Eight 9 mm plywood walls form an octagonal cabinet, and this piece strengthens the glued mitre where two of them meet at 135 degrees. The inner corner lies 175.9 mm from the cabinet's axis, and a disc of 152.5 mm radius spins on that axis at 1,200 rpm. Between the front panel's back and the rear panel's inner face there is 119 mm; the rear panel must come off freely. With eight in each cabinet, 2,400 are needed a year.

A mitre in 9 mm plywood has little glue area, about 9 mm across the joint. The block adds an 18 mm wide face on each wall, 117 mm long, which is about 2,100 mm² a side.

Pine is cheap, light and glues well, and the section is constant, so the blocks are sawn from a long bevelled strip. Two faces meet at 135 degrees to fit the corner. Two 5 mm lands behind them avoid feather edges, which would split off in sawing and clamping. The section is 11.9 mm deep from corner to flat back, so it stays 11.5 mm clear of the disc's rim. The length leaves 2 mm free at the rear panel, and a block glued slightly too far back still does not hold that panel off its seat.

The model, in CadQuery:

```python
"""Corner block."""

from math import cos, radians, sin
import cadquery as cq

SIDES = 8
CORNER = 360 / SIDES
MITRE = CORNER / 2
BLOCK_LEG, BLOCK_LAND, BLOCK_L = 18, 5, 117


def polar(r, angle):
    return r * cos(radians(angle)), r * sin(radians(angle))


def block_section():
    x, y = polar(BLOCK_LEG, -MITRE)
    return [(0, 0), (-x, y), (-x, y - BLOCK_LAND), (x, y - BLOCK_LAND), (x, y)]


result = cq.Workplane("XY").polyline(block_section()).close().extrude(BLOCK_L)
```
